- What it does: two of these locate each bearing housing under a rail cart's frame and take sideways and braking forces. The housing is live at 36 V and the frame must not be, so no current may pass.
- Datum: the housing's flat top. A blind 20 mm hole goes 14 mm down into it.
- Above lies a 4 mm insulating plate with 20.5 mm holes, then a steel pad 20 mm thick with reamed 20 mm holes.
- The dowel stays in the housing when that is lowered, and must find its way into the pad from below.
- Force: a wheel pressed with 28 kN can pass on 0.3 of that sideways. One housing may take it all, which puts 4.2 kN on each of its two dowels.
- Damp, dust and some grease. 480 a year.

The dowel must insulate, hold tight at one end and slip at the other. Phenolic laminate rod does this and turns cleanly to size.

It is 32 mm long. The lower part is 20.07 mm across, a 0.07 mm press fit in the housing's 14 mm deep hole, with a 1 mm lead. Above the housing it narrows to 19.94 mm, which slips into the reamed pad. The last 4 mm taper to about 16 mm, so two dowels can enter together from below.

A 3 mm hole right through along the axis lets the air out of the blind hole. Without it, pressing the dowel home squeezes some 4,100 mm³ into the 30 mm³ round the lead: over 100 bar if none leaks, or more than 3 kN that pushes the dowel back up. The hole takes only 2% of the section, and damp in it has 32 mm to creep, against 4 mm past the insulating plate. The press tool has a groove across its face, so that it doesn't cover the hole.

Past the 4 mm plate, 14 mm stands in the pad, 10 of it at full diameter.

At 4.2 kN the shear is 4,200 / 305 mm² = 14 MPa, the pressure in the pad 4,200 / (20 x 10) = 21 MPa, and the bending at the housing's top 4,200 x 9 / 778 = 49 MPa. That bending is about half of what laminate bears, which leaves a margin for repeated blows.

The part in OpenSCAD (millimetres):

```openscad
// Housing dowel. Pressed into the housing's top; its nose slips into the pad's hole.
//
// Z points up from the bottom of the housing's hole, so the housing's top is at z = 14.

$fn = 96;

press = 0.07;  // interference of pressed seats
dowel_d = 20;
dowel_l = 32;
dowel_depth = 14;
dowel_play = 0.06;
vent_d = 3;  // lets the air out of the housing's blind hole

dowel_r = (dowel_d - dowel_play) / 2;
dowel_seat_r = (dowel_d + press) / 2;

// Radius and height of each corner
dowel_nose = [
    [dowel_r - 2, dowel_l],
    [dowel_r, dowel_l - 4],
    [dowel_r, dowel_depth + 3],
    [dowel_seat_r, dowel_depth + 1]
];
dowel_foot = [
    [dowel_seat_r, 1],
    [dowel_seat_r - 1, 0]
];
corners = concat(
    [[vent_d / 2, dowel_l]],
    dowel_nose,
    dowel_foot,
    [[vent_d / 2, 0]]
);

rotate_extrude()
    polygon(corners);
```
